- Links a robot's round tool disc to a fork that holds a paper cup. Datum: the robot's tool face and axis; x runs outward, y up.
- Disc: front face at x = 18, 70 mm across; two M4 × 16 screws come through it at y = −5.5 and −22, and reach in by up to 11 mm.
- Fork: an upright slot 10.1 mm wide, open toward the disc, from x = 38 to a rounded end at 89. The fork spans y = −32 to −11. Two M4 screws cross it at x = 46 and 65, y = −21.5.
- Load: a full cup, 0.25 kg, at x = 132. In a collision the wrist can push sideways there with 127 N.
- Splashes of coffee and milk.
- One per robot station, 300 a year.

The sideways push decides this piece, since the slot fixes its thickness at 10 mm. I can only add height, so the root is 39 mm high and tapers to the fork's 21 mm.

At the root, 127 N × 114 mm = 14.5 N m on a section modulus of 650 mm³ gives 22 MPa. The weakest section, at the first cross screw's hole, sees about 32 MPa. Aluminium 6061-T6 carries that easily. Flat bar of 10 mm can be 0.2 mm over, too thick for the slot, or as much under. So the blade starts as 12 mm bar, and both sides are milled as well as the outline, to 10 mm +0/−0.05.

Paint keeps the splashes off, but painted all over the blade does not enter the fork: the slot leaves 0.1 mm in all, and paint adds about 0.06 mm a side. So both sides are masked from x = 37 outward, which keeps the paint's edge 1 mm clear of the fork, and so are the root's face and threads. Bare 6061 stands up to coffee and milk.

The tongue ends at x = 79, before the slot's end becomes round, and so overlaps the fork by 41 mm. The cross holes are 4.5 mm, clear of the M4 screws.

Two M4 threads, 12 mm deep, enter the root. They lie in one upright line and resist a sideways knock over only 5 mm of half-thickness: 2.9 kN between them. That is the weak point. The only holes across the blade are the two for the fork's screws, since an empty one would catch milk.

The model, in CadQuery:

```python
"""Fork tongue."""

import cadquery as cq

CLEAR = {2: 2.2, 3: 3.4, 4: 4.5, 6: 6.6, 8: 9}
PITCH = {2: 0.4, 3: 0.5, 4: 0.7, 5: 0.8, 6: 1, 8: 1.25}
ADAPTER_L = 13
DISC_L = 5
TONGUE_ROOT = ADAPTER_L + DISC_L
TONGUE_T, TONGUE_SCREWS = 10, (-5.5, -22)  # screws from behind the disc
FORK_TOP = -11
FORK_H = 21
FORK_SCREWS = (46, 65)


def tapped(plane, places, d, depth):
    """Blind threads, drilled two pitches deeper."""
    threads = plane.pushPoints(places).circle(d / 2).extrude(depth)
    drills = plane.pushPoints(places).circle((d - PITCH[d]) / 2).extrude(depth + 2 * PITCH[d])
    return threads.union(drills)


FORK_MIDDLE = FORK_TOP - FORK_H / 2


def tongue(edge, bores, roots):
    blade = cq.Workplane("XY").polyline(edge).close().extrude(TONGUE_T / 2, both=True)
    for x, y, d in bores:
        blade = blade.cut(
            cq.Workplane("XY", origin=(x, y, -TONGUE_T / 2)).circle(d / 2).extrude(TONGUE_T)
        )
    root = cq.Workplane("YZ", origin=(TONGUE_ROOT, 0, 0))
    return blade.cut(tapped(root, [(y, 0) for y in roots], 4, 12))


# Painted, but both sides stay bare from x = 37 outward, to enter the fork; so do the root's face and threads.
result = tongue(
    edge=[
        (TONGUE_ROOT, FORK_TOP - FORK_H),
        (79, FORK_TOP - FORK_H),
        (79, FORK_TOP),
        (49, FORK_TOP),
        (TONGUE_ROOT, 7),
    ],
    bores=[(x, FORK_MIDDLE, CLEAR[4]) for x in FORK_SCREWS],
    roots=TONGUE_SCREWS,
)
```
